- A robotic mower's body floats on four sprung mounts. In each, this part guides a plunger, lets it rise 10 mm and stops it there.
- 80,000 a year. Rain and grit reach it.
- Datum: the flat seat on the chassis, on the mount's axis.
- Seat: two 3.4 mm screw holes at y = ±20 mm, at the bottom of a pocket 28 × 54 mm with round ends. The pocket's only drain, ⌀4 mm, is on the axis; its floor is 3 mm thick.
- Plunger: foot ⌀18.8 × 2.5 mm; shoulder ⌀15.2 at z = 9; stem tapering from ⌀13.1 to ⌀12.8 above it.
- Spring: ⌀17.6, between the plunger's foot and this part, 16.5 mm long at rest.
- Load: 70 N upward through the plunger if someone lifts the mower by its body, and a light sideways push on the stem.

The spring fixes the height. Its upper end must sit at 2.5 + 16.5 = 19 mm, so the roof's underside is there. The plunger's shoulder meets the same face after exactly 10 mm. A 3 mm roof makes the pot 22 mm high.

The roof's hole is ⌀13.4, too small for the shoulder. The ring of contact is about 40 mm², so 70 N presses with less than 2 MPa. The bore narrows upward from ⌀19.6 to ⌀19.2 and guides the plunger's foot, while the hole guides its stem. Two guides some way apart keep it upright under a sideways push.

A flange 12 mm wide and 3 mm thick takes the two screws and fits the narrow pocket. I choose glass-filled PA6 because the thin roof takes repeated knocks at the end of the lift. The pot is open below and tapered inside and out, so a plain two-part mould makes it.

The pot's flat foot closes a full ring round the pocket's drain. On a plain seat, rain can stand 22 mm deep outside the pot, then run in through the roof's hole, where ice can lock the plunger. A notch in the pot alone won't do, because the plunger's foot rests round the drain too. So I ask the chassis's designer for a groove in the seat, 3 mm wide and 1.5 mm deep, running in x from wall to wall through the drain, under both feet. It leaves 1.5 mm of floor beneath it. The pocket is 28 mm wide and the pot 25.6 mm, so 1.2 mm of the groove lies open at each end to let the water in. The pot's foot stays flat and bridges the groove.

CAD program (CadQuery, mm):

```python
"""Mount pot. z = 0 on its seat; guides the plunger and holds the lift spring down."""

import cadquery as cq

WALL = 3
CLEAR = 4.6
MOUNT_EAR = 20
POT_HIGH = 22


def section(profile):
    """Half a section about the z axis, from (radius, z) points."""
    return cq.Workplane("XZ").polyline(profile).close()


pot = (
    cq.Workplane("XY")
    .slot2D(2 * MOUNT_EAR + 12, 12, 90)
    .pushPoints([(0, -MOUNT_EAR), (0, MOUNT_EAR)])
    .circle(CLEAR / 2)
    .extrude(WALL)
)
pot = pot.union(
    section([(0, 0), (12.8, 0), (12.4, POT_HIGH - 1), (11.4, POT_HIGH), (0, POT_HIGH)])
    .revolve(360, (0, 0, 0), (0, 1, 0))
)
pot = pot.cut(
    section([(0, 0), (10.2, 0), (9.8, 0.4), (9.6, POT_HIGH - WALL), (6.7, POT_HIGH - WALL), (6.7, POT_HIGH), (0, POT_HIGH)])
    .revolve(360, (0, 0, 0), (0, 1, 0))
)

result = pot
```
